- Closes the underside of a moulded foot pedal and adds weight low down, up to 100 g.
- Datum (x, y): centre line, toe wall; mm. The pedal stands on 2 mm high rubber feet stuck to this part.
- Recess in the base: 128.6 wide, y 1.2 to 138.8, toe corners of 13.3 radius. Its depth will suit the part, up to 1. Between x ±54.6 the recess ends at y 134; outside that, two hollow arms run on and must be closed.
- Screws: 2.9 thread, heads 5.5 across and 2.4 high, at (±38, 15) and (±37, 116). Their bosses end 1.8 above the part's inner face. Heads must clear the floor by at least 1.
- A radio antenna sits above (26, 92): no metal directly under it, about 25 across.
- A loose upright dowel at (-61.2, 124.2) must be kept from falling out.
- 20,000 a year, dry rooms.

Weight is wanted here, so steel beats plastic. At 0.6 mm, galvanised sheet weighs about 77 g; at 0.8 mm it would pass 100 g. The zinc coat is already on the sheet, so dry rooms call for no further finish.

The outline follows the recess with 0.2 mm of play. Two ears at the heel run on past the base's floor to close the arms, and the solid sheet under the dowel keeps it in.

Dimples 1.8 mm deep reach up to the bosses. A 2.4 mm screw head then stands only 0.6 mm below the plate, 1.4 mm clear of the floor. Each dimple has a 7.5 mm flat for the head and a 3.2 mm hole.

The antenna gets a 26 mm window with 9 mm corners. A two-station die makes the plate: dimples first, with a pilot hole in the window's scrap, then window and outline.

The part in CadQuery (millimetres):

```python
"""Bottom plate."""

import cadquery as cq

WALL = 2
PLAY = 0.2
WIDTH = 131
LENGTH = 140
CORNER_R = 14.5
FLOOR_END = 136
HINGE_Y = 127
BAY_Y = 15
SCREW_HOLE = 3.2
PLATE_T, PLATE_INSET, EAR_X, DIMPLE_D, DIMPLE_H = 0.6, 1.4, 54.8, 7.5, 1.8
TOE_SCREWS, HEEL_SCREWS = ((-38, BAY_Y), (38, BAY_Y)), ((-37, 116), (37, 116))
ANTENNA_AT, ANTENNA_WINDOW, WINDOW_R = (26, 92), 26, 9
PLATE_SCREWS = TOE_SCREWS + HEEL_SCREWS

# The base's outline, with round toe corners.
plate = (
    cq.Workplane("XY")
    .center(0, LENGTH / 2)
    .rect(WIDTH - 2 * PLATE_INSET, LENGTH - 2 * PLATE_INSET)
    .extrude(PLATE_T)
    .edges("|Z")
    .edges("<Y")
    .fillet(CORNER_R - PLATE_INSET)
)

# It follows the rim; two ears close the hollow arms.
notch = (
    cq.Workplane("XY")
    .center(0, FLOOR_END - WALL - PLAY + LENGTH / 2)
    .rect(2 * EAR_X, LENGTH)
    .extrude(PLATE_T)
)
plate = (
    plate.cut(notch)
    .edges("|Z")
    .edges(cq.selectors.BoxSelector((-WIDTH, HINGE_Y, -1), (WIDTH, LENGTH, PLATE_T + 1)))
    .fillet(WALL)
)

window = (
    cq.Workplane("XY")
    .center(*ANTENNA_AT)
    .rect(ANTENNA_WINDOW, ANTENNA_WINDOW)
    .extrude(PLATE_T)
    .edges("|Z")
    .fillet(WINDOW_R)
)

# dimples for the screw heads
cone = cq.Solid.makeCone(DIMPLE_D / 2 + DIMPLE_H, DIMPLE_D / 2, DIMPLE_H)
dimples = (
    cq.Workplane("XY")
    .pushPoints(PLATE_SCREWS)
    .eachpoint(lambda loc: cone.moved(loc), True)
)
holes = (
    cq.Workplane("XY")
    .pushPoints(PLATE_SCREWS)
    .circle(SCREW_HOLE / 2)
    .extrude(PLATE_T + DIMPLE_H)
)

result = (
    plate.cut(window)
    .union(dimples.translate((0, 0, PLATE_T)))
    .cut(dimples)
    .cut(holes)
)
```
